- Loose cushion that raises a patient's head on an X-ray table.
- It rests across the head mattress, which is 642 wide and 438 long. Its top is hollow across the table, with a radius of about 1,690.
- The head should lie roughly 140 to 150 above the mattress's middle.
- The table may stay level or tilt a little while the cushion is in use; it is taken off for steep tilts.
- X-rays pass through it, so nothing in it may show in the image.
- Wiped with disinfectant after each patient; no seams that hold fluid.
- 60 a year.

No metal, zip or seam is allowed, and the surface must wipe clean. Foam moulded with its own closed skin answers both in one piece, and the mould is affordable at this number.

The cushion is 540 mm long, so it stays within the mattress's edges, and about 219 mm wide at the foot, half the length of the head mattress. It stands 160 mm high in the middle with no head on it. A head of 5 kg on some 100 cm² presses with 5 kPa, and even a firm foam gives by about a tenth under that, or 16 mm: the head then lies at about 144. A cushion of 145 would let it down to about 130, which is 10 too low. The foam is ordered to give 10 to 20 mm under such a head, which keeps it between 140 and 150.

The underside follows the mattress's hollow. A flat one would rest on its two ends, with a gap of some 22 mm under the head; this one bears along its whole length. It has to be centred by hand: 50 mm off the middle the hollow slopes by only 1.7°, and friction holds the cushion there.

The top edges have a 95 mm radius, so the upper side is nearly half round and gives the neck no ridge. The sides lean inward by about 6°. That makes the foot wider than the top, which steadies the cushion, and lets it leave the mould. The upper end edges are rounded by 8 mm.

The model, in CadQuery:

```python
"""Bolster, drawn where it lies on the table: x across the table, y along it with the head end toward -y, z up.

The middle of its underside, which rests on the mattress's middle line, is at (2210, -2028, -104).
"""

import cadquery as cq
from math import radians, sqrt, tan

DRAFT = 3
SKIRT = 10
TOP_X = 2210
TOP_W = 644
TOP_Z = -124
DISH = 30
MATTRESS_T = 50
BOLSTER = (540, 215, 160)  # the height is that with no head on it; a head presses it down by 10 to 20
BOLSTER_Y = -2028
DISH_R = ((TOP_W / 2) ** 2 + DISH**2) / (2 * DISH)
DISH_Z = TOP_Z - DISH + DISH_R


def dish(rise):
    """The round that lies rise over the tabletop's hollow face."""
    r, half = DISH_R - rise, TOP_W / 2 + 100
    edge = DISH_Z - sqrt(r**2 - half**2)
    return (
        cq.Workplane("XZ", origin=(TOP_X, BOLSTER_Y - width, 0))
        .moveTo(-half, edge)
        .threePointArc((0, DISH_Z - r), (half, edge))
        .lineTo(half, 300)
        .lineTo(-half, 300)
        .close()
        .extrude(-2 * width)
    )


length, width, height = BOLSTER
low = TOP_Z - DISH + MATTRESS_T
near, far = BOLSTER_Y - width / 2, BOLSTER_Y + width / 2
flare = 2 * SKIRT * tan(radians(DRAFT))

tray = (
    cq.Workplane("XY", origin=(TOP_X, BOLSTER_Y, low - SKIRT))
    .rect(length - 2 + flare, 2 * width + flare)
    .extrude(SKIRT + 2 * height, taper=DRAFT)
)

result = (
    cq.Workplane("YZ", origin=(TOP_X - length / 2, 0, 0))
    .polyline([(near - 3, low - 10), (near + 14, low + height), (far - 14, low + height), (far + 3, low - 10)])
    .close()
    .extrude(length)
    .edges("|X and >Z")
    .fillet(95)
    .intersect(tray)
    .faces("<X or >X")
    .edges("not <Z")
    .fillet(8)
    .intersect(dish(MATTRESS_T))
)
```
